The nut of a ball screw jack must slide up and down a steel tube of 85 mm bore without turning, although the screw twists it with 44 N m; a bush between the nut's flange and the carrier above it does both jobs. From the flange's top face, the nut's 50 mm body rises through the bush, six M8 screws pass on a 65 mm circle (at 0, 45, 135, 180, 225 and 315°), and a key strip in the tube, 12 mm wide and reaching in to 34.5 mm radius, stands at 90°. Grease comes from a nipple in the tube 15 mm above that face, while the nut's own nipple sits 6 mm below it at 270° and needs room for a 17 mm coupler; push puts 25 kN through the bush, air must pass along the strip, and the yearly need is 300.

Sliding on steel under grease, and taking the screw's torque, is work for bronze, so the bush is turned from CuSn12 and then drilled and slotted.

It is 84.94 mm outside, which leaves 0.06 mm play in the tube. The slot is 12.1 mm wide, and its 0.1 mm play lets the nut turn by only about 0.15°. The torque gives 44 / 0.0385 = 1.14 kN on one flank. At 30 mm long, the bush carries this at 1,140 / (7.5 x 30) = 5 MPa. The slot's floor lies at 33.5 mm radius, 1 mm clear of the strip, and lets air through.

A 4 mm wide groove runs round the middle, 15 mm up, where the tube's nipple meets it. It leads grease to both flanks of the slot.

The grease coupler reaches 8.5 mm above its nipple, but the bush starts at 6 mm. A recess 20 mm across and 4 mm deep makes room. The edges have 1 mm chamfers.

The model, in OpenSCAD:

```openscad
// Guide bush. Centred on the ball nut, and clamped between its flange and the carrier. The groove leads grease to both flanks of the slot.

$fn = 192;

LEAD_IN = 1;
CLEAR_8 = 9;
GREASE_GROOVE_W = 4;
GREASE_GROOVE = 2;
PORT_ANGLE = 270;
TUBE_BORE = 85;
STRIP_ANGLE = 90;
NUT_D = 50;
FLANGE_FLATS = 62;
NUT_CIRCLE = 65;
NUT_ANGLES = [0, 45, 135, 180, 225, 315];
// the slot runs on the key strip and passes air under it
GUIDE_L = 30;
GUIDE_PLAY = 0.06;
SLOT_W = 12.1;
SLOT_FLOOR = 33.5;
// room for a grease gun's coupler
GUN_D = 20;
GUN_H = 4;
eps = 0.01;

function polar(r, angle) = [r * cos(angle), r * sin(angle)];

NUT_HOLES = [for (a = NUT_ANGLES) polar(NUT_CIRCLE / 2, a)];
GUN_ROOM = polar((FLANGE_FLATS + GUN_D) / 2, PORT_ANGLE);

module barrel(d, z0, z1) {
    translate([0, 0, z0])
        cylinder(d = d, h = z1 - z0);
}

module groove(d, floor, z, width) {
    translate([0, 0, z])
        linear_extrude(width)
            difference() {
                circle(d / 2 + 1);
                circle(floor / 2);
            }
}

module slot(width, floor, angle, height) {
    rotate([0, 0, angle])
        translate([floor, -width / 2, -eps])
            cube([floor, width, height + 2 * eps]);
}

module flat_ring(inside, outside, width, edge) {
    ri = inside / 2;
    ro = outside / 2;
    rotate_extrude()
        polygon([
            [ri + edge, 0], [ro - edge, 0],
            [ro, edge], [ro, width - edge],
            [ro - edge, width], [ri + edge, width],
            [ri, width - edge], [ri, edge]
        ]);
}

difference() {
    flat_ring(NUT_D, TUBE_BORE - GUIDE_PLAY, GUIDE_L, LEAD_IN);
    groove(TUBE_BORE, TUBE_BORE - GREASE_GROOVE, (GUIDE_L - GREASE_GROOVE_W) / 2, GREASE_GROOVE_W);
    slot(SLOT_W, SLOT_FLOOR, STRIP_ANGLE, GUIDE_L);
    translate(GUN_ROOM)
        barrel(GUN_D, -eps, GUN_H);
    for (p = NUT_HOLES)
        translate(p)
            barrel(CLEAR_8, -eps, GUIDE_L + eps);
}
```
